Two sprung M6 screws must pull a hooked cover band tight across its full width, and this part, 200 a year, passes their force on. Heights are above the axis's bed, widths from its middle, depths inward from the end plate's inner face. The screws sit at ±56.5, 77 up, and draw outward with 590 N each; the band is 170 wide with its underside 86.1 up, and its hook has a 1.5 inside radius, a leg 5.5 deep and its inner face at depth 4. Two fixed screw heads, 7 in diameter at ±60 and 39 up, stand 4 deep and serve as the rocking point. A stop block 96 wide and 76 high stands in the middle from depth 1, and within the band's width moving parts come to depth 19. Dry hall.

The screws can't pull in line with the band, because the hook is in the way. So the part is a lever: it rocks on the two heads, is drawn at 77 and pushes the hook at 84.6, where its bend starts, and the band feels 1,180 × 38/45.6 = 980 N.

One flat plate does it. A crossbar 170 wide, from 76 to 84.6 up, lies on the stop block and fills the hook to the start of its bend. Two legs 13 wide go down past the block, 2 clear of it, to the rocking heads.

The bar bends between the screws under 5.8 N/mm. At 8 thick that is about 6,900/92 = 75 MPa, with roughly 0.1 mm of bow. Aluminium would bow three times as much and pull the band unevenly, so I choose S355.

It is laser-cut, and the two M6 threads are drilled and tapped in a jig, with 8 mm of steel to hold. Blackening is enough in a dry hall.

The part in CadQuery (millimetres):

```python
"""Tension yoke, flat as cut; it sits astride the stop block.

y is the height above the bed. z runs inward from the face that bears on the hook and the rocking heads, so z = 0 lies at depth 4.
"""

import cadquery as cq

TRACK_SEAT = 18
COVER_W = 170
COVER_Z = 86.1
HOOK_R = 1.5
YOKE_T, YOKE_LEG_W, YOKE_FOOT_Z, YOKE_R = 8, 13, 34, 2
DRAW_X = 56.5
DRAW_Z = 77
STOP_H = 58
BOTH = (-1, 1)


def pairs(x, ys):
    """Places at both sides of the middle."""
    return [(s * x, y) for s in BOTH for y in ys]


inner, outer, seat = DRAW_X - YOKE_LEG_W / 2, DRAW_X + YOKE_LEG_W / 2, TRACK_SEAT + STOP_H
half = [(inner, seat), (inner, YOKE_FOOT_Z), (outer, YOKE_FOOT_Z), (outer, seat), (COVER_W / 2, seat), (COVER_W / 2, COVER_Z - HOOK_R)]
yoke = (
    cq.Workplane("XY")
    .polyline(half + [(-x, y) for x, y in half[::-1]])
    .close()
    .extrude(YOKE_T)
    .edges("|Z")
    .fillet(YOKE_R)
    .faces(">Z")
    .workplane(origin=(0, 0, YOKE_T))
    .pushPoints(pairs(DRAW_X, [DRAW_Z]))
    .hole(6)
)

result = yoke
```
